One side of a lifting roller table carries the rollers' driven ends and the gearmotor. Lengths run from the table's middle, heights from the floor with the table up; it goes down by 385 mm.

Cross beams face each other at x = ±815. Sixteen rollers have tapped M8 ends at 475, pitch 101.6. The gearmotor's axis is at x = -185, 600 high. Its four M8 screws sit at ±36 along and ±60 up, its sprocket has a pitch circle of 45, and it must slide 10 mm up and down to tension the chain. Two M8 idlers stand at 530, 60 either side of that axis. A sheet cover is held with M6 screws at x = -773, -320, -50 and 773, 505 high, and its hood leaves room up to 685. The load is 5 kN over 1,120 mm. A cell has a left and a right table; we make 80 of these a year.

The motor settles the outline. Hung as far below the rollers as it now stands above them, its axis would be at 350 and would end up under the floor when the table goes down. So the plate has an ear, 188 wide and up to 685, that carries the motor on top.

I laser-cut it from 8 mm S235. The moment is 5,000 x (1.63 / 4 - 1.12 / 8) = 1,340 N m, and a strip 115 high and 8 thick takes it at just under 80 MPa, with no stiffener. The thickness also gives the cover's M6 screws enough thread.

Four slots 9 wide let the motor slide its 10 mm each way, and a slot 56 wide lets the sprocket through. The lower edge is at 400, so it stops 15 above the floor.

Every hole and thread goes right through. Turned over, the same plate fits the opposite table, and no mirrored version is needed. It is powder coated after welding to the beams.

The model, in FreeCAD:

```python
"""Lift drive side."""

import math
import FreeCAD as App
import Part
from FreeCAD import Vector

THREADS = {3: (0.5, 3.4, 5.5, 2.5), 4: (0.7, 4.5, 7, 3), 5: (0.8, 5.5, 8.5, 4), 6: (1, 6.6, 10, 5), 8: (1.25, 9, 13, 6), 10: (1.5, 11, 16, 8), 12: (1.75, 13.5, 18, 10), 16: (2, 17.5, 24, 14), 20: (2.5, 22, 30, 17)}

CHAIN_PITCH, CHAIN_TEETH = 12.7, 11
IDLERS, TAKE_UP = (-60, 60), 10
NUT_BARS = (-60, 60)
NUT_BAR_HOLES = (-36, 36)
GEARMOTOR_SCREWS = [(x, y) for x in NUT_BAR_HOLES for y in NUT_BARS]

UPPER_LEVEL = 500
LIFT_COLUMN_X = 845
LIFT_BOTTOM = 400
LIFT_TOP = UPPER_LEVEL + 15
LIFT_DRIVE_T = 8
LIFT_ROLLER_D = 50
LIFT_ROLLERS = [8 * CHAIN_PITCH * (k + 0.5) for k in range(-8, 8)]
LIFT_AXIS = UPPER_LEVEL - LIFT_ROLLER_D / 2
MOTOR_X, MOTOR_Z, IDLER_Z = -185, 600, 530
LIFT_BEAM_H = 60
LIFT_LENGTH = 2 * LIFT_COLUMN_X - LIFT_BEAM_H
HOOD_HALF, HOOD_TOP, LIFT_COVER_SCREW_Z = 95, 685, 505
LIFT_COVER_ENDS = {"Short": (2 - LIFT_LENGTH / 2, MOTOR_X - HOOD_HALF), "Long": (MOTOR_X + HOOD_HALF, LIFT_LENGTH / 2 - 2)}
LIFT_COVER_SCREWS = [x for a, b in LIFT_COVER_ENDS.values() for x in (a + 40, b - 40)]


def pitch_radius():
    return round(CHAIN_PITCH / 2 / math.sin(math.pi / CHAIN_TEETH), 1)


def hole(x, y, d):
    return Part.makeCylinder(d / 2, LIFT_DRIVE_T + 2, Vector(x, y, -1))


def slot(x, y0, y1, width):
    r = width / 2
    a, b = Vector(x + r, y0, -1), Vector(x + r, y1, -1)
    c, d = Vector(x - r, y1, -1), Vector(x - r, y0, -1)
    wire = Part.Wire([
        Part.LineSegment(a, b).toShape(),
        Part.Arc(b, Vector(x, y1 + r, -1), c).toShape(),
        Part.LineSegment(c, d).toShape(),
        Part.Arc(d, Vector(x, y0 - r, -1), a).toShape(),
    ])
    return Part.Face(wire).extrude(Vector(0, 0, LIFT_DRIVE_T + 2))


def gearmotor_slots():
    """The slots for a gearmotor's screws, and the one that its sprocket goes through."""
    spots = [(x, y, THREADS[8][1]) for x, y in GEARMOTOR_SCREWS] + [(0, 0, round(2 * pitch_radius()) + 11)]
    return [slot(MOTOR_X + x, MOTOR_Z + y - TAKE_UP, MOTOR_Z + y + TAKE_UP, width) for x, y, width in spots]


def idler_holes():
    return [hole(MOTOR_X + x, IDLER_Z, THREADS[8][1]) for x in IDLERS]


def lift_roller_holes():
    return [hole(x, LIFT_AXIS, THREADS[8][1]) for x in LIFT_ROLLERS]


def cover_screws():
    return [hole(x, LIFT_COVER_SCREW_Z, 6) for x in LIFT_COVER_SCREWS]


def make_lift_drive_side():
    """Its ear carries the gearmotor, which stays clear of the floor when the lift is down."""
    body = Part.makeBox(LIFT_LENGTH, LIFT_TOP - LIFT_BOTTOM, LIFT_DRIVE_T, Vector(-LIFT_LENGTH / 2, LIFT_BOTTOM, 0))
    left, right = MOTOR_X - HOOD_HALF + 1, MOTOR_X + HOOD_HALF - 1
    ear = Part.makeBox(right - left, HOOD_TOP - LIFT_TOP, LIFT_DRIVE_T, Vector(left, LIFT_TOP, 0))
    side = body.fuse(ear).removeSplitter()

    def corners(shape, xs):
        return [e for e in shape.Edges
                if e.BoundBox.ZLength > LIFT_DRIVE_T / 2
                and e.BoundBox.XLength < 0.01 and e.BoundBox.YLength < 0.01
                and any(abs(e.CenterOfMass.x - x) < 0.01 for x in xs)]

    side = side.makeFillet(3, corners(side, (-LIFT_LENGTH / 2, LIFT_LENGTH / 2)))
    side = side.makeFillet(4, corners(side, (left, right)))
    return side.cut(lift_roller_holes() + idler_holes() + gearmotor_slots() + cover_screws())


result = make_lift_drive_side()
Part.show(result)
```
